Each arm of a drone plugs into the body by hand; this is the body's half of that joint. Datum: the end face of the body's stub, outward positive, in mm.

1. The stub is 48 across with a 43.5 bore, at least 9 deep, and is soft plastic.
2. An inner tube, 33 bore, ends at -41. A 3 mm pin locks it at -48, and its end enters a keyway in the connector's body (5). Seen from outside, the key (3) lies 90° anticlockwise from this pin.
3. The arm's spigot, 31.96 across and 48 long, enters from outside; its flange seats at +13. It has a slot 4.05 wide for a 4 mm key at -4.5.
4. A hand collar, M48 x 1.5, pulls the flange home.
5. A connector with a 31.5 flange is bonded in, its flange's rear face at -38.5. Its 28.4 body extends 14 behind that.
6. An O-ring, 31.5 x 1.5, keeps out rain.
7. The rotor lifts with 90 N, 501 mm outboard of the flange seat.
8. 1,800 a year.

Thread, fit and steps all share one axis, so the part is turned from 6061-T6 bar, 73 mm long, then cross-drilled and anodised.

The 32 mm H8 bore guides the spigot with 0.04 mm nominal clearance, so the bending moment goes into a long fit and not into the thread. It runs to -38.5, where a step down to 28.5 mm stops the connector's flange and lets its body through.

Outside, a 43.3 mm land fills the stub's bore, and the shoulder of the 48 mm thread stops on the stub's end. Behind the land the body drops to 35 mm, then to a 32.75 mm tail that bonds inside the tube. The thinnest wall, 1.5 mm at the bore's inner end, sees 90 N x 552 mm / 1,268 mm³ = 39 MPa.

A seat 34.4 mm across and 2.1 mm deep in the mouth holds the O-ring. Two radial holes take the key and the locking pin.

The model, in CadQuery:

```python
"""Arm socket. Bonded in the stub and pinned in the inner tube; about the stub's end. Socket and spigot of an arm whose rotor turns clockwise are fitted half a turn round, so that an arm of the other hand would hang upside down."""

import cadquery as cq

LEAD = 0.5  # lead-in chamfers
PIN_D = 3
THREAD_D = 48
NOSE_L = 13
SOCKET_LAND, SOCKET_BODY, SOCKET_TAIL = (43.3, 9), (35, 41), (32.75, 60)  # diameter, depth in the stub
SOCKET_BORE = 32
SPIGOT_L = 48
WIRE_BORE = 28.5
SEAL_SEAT = (34.4, 2.1)
DOWEL_D = 4
DOWEL_AT = -4.5
SPAR_PIN_AT = -48
PLUG_RECESS = 16
RECEPTACLE_NOSE = (28, 17)
RECEPTACLE_FLANGE = (31.5, 2)
PLUG_GAP = 0.5  # between plug and receptacle, so that the collar seats the spigot's flange and not the plug


SOCKET_OUTSIDE = [(SOCKET_TAIL[0] / 2 - LEAD, -SOCKET_TAIL[1]), (SOCKET_TAIL[0] / 2, LEAD - SOCKET_TAIL[1]), (SOCKET_TAIL[0] / 2, -SOCKET_BODY[1]), (SOCKET_BODY[0] / 2, -SOCKET_BODY[1]), (SOCKET_BODY[0] / 2, -SOCKET_LAND[1]),
                  (SOCKET_LAND[0] / 2 - 1, -SOCKET_LAND[1]), (SOCKET_LAND[0] / 2, 1 - SOCKET_LAND[1]), (SOCKET_LAND[0] / 2, 0), (THREAD_D / 2, 0)]
SOCKET_NOSE = [(THREAD_D / 2, NOSE_L - 1), (THREAD_D / 2 - 1, NOSE_L)]
CONTACT_Z = NOSE_L - SPIGOT_L + PLUG_RECESS  # the arm plug's face
RECEPTACLE_Z = CONTACT_Z - PLUG_GAP
SOCKET_FLOOR, SEAL_FLOOR = RECEPTACLE_Z - RECEPTACLE_NOSE[1] - RECEPTACLE_FLANGE[1], NOSE_L - SEAL_SEAT[1]
SOCKET_INSIDE = [(SEAL_SEAT[0] / 2 + 0.3, NOSE_L), (SEAL_SEAT[0] / 2, NOSE_L - LEAD), (SEAL_SEAT[0] / 2, SEAL_FLOOR), (SOCKET_BORE / 2 + 0.3, SEAL_FLOOR), (SOCKET_BORE / 2, SEAL_FLOOR - 1),
                 (SOCKET_BORE / 2, SOCKET_FLOOR), (WIRE_BORE / 2, SOCKET_FLOOR), (WIRE_BORE / 2, -SOCKET_TAIL[1])]


def radial_hole(z, turn, diameter, radius, depth):
    """From a radius toward the axis."""
    return (
        cq.Workplane("YZ", origin=(radius, 0, z))
        .circle(diameter / 2)
        .extrude(-depth)
        .rotate((0, 0, 0), (0, 0, 1), turn)
    )


def socket_holes():
    """For the key, and for the pin through the inner tube."""
    return [radial_hole(DOWEL_AT, 90, DOWEL_D + 0.05, SOCKET_LAND[0] / 2, 9), radial_hole(SPAR_PIN_AT, 0, PIN_D, SOCKET_TAIL[0] / 2, 5)]


socket = (
    cq.Workplane("XZ")
    .polyline(SOCKET_OUTSIDE + SOCKET_NOSE + SOCKET_INSIDE)
    .close()
    .revolve(360, (0, 0, 0), (0, 1, 0))
)
for hole in socket_holes():
    socket = socket.cut(hole)

result = socket
```
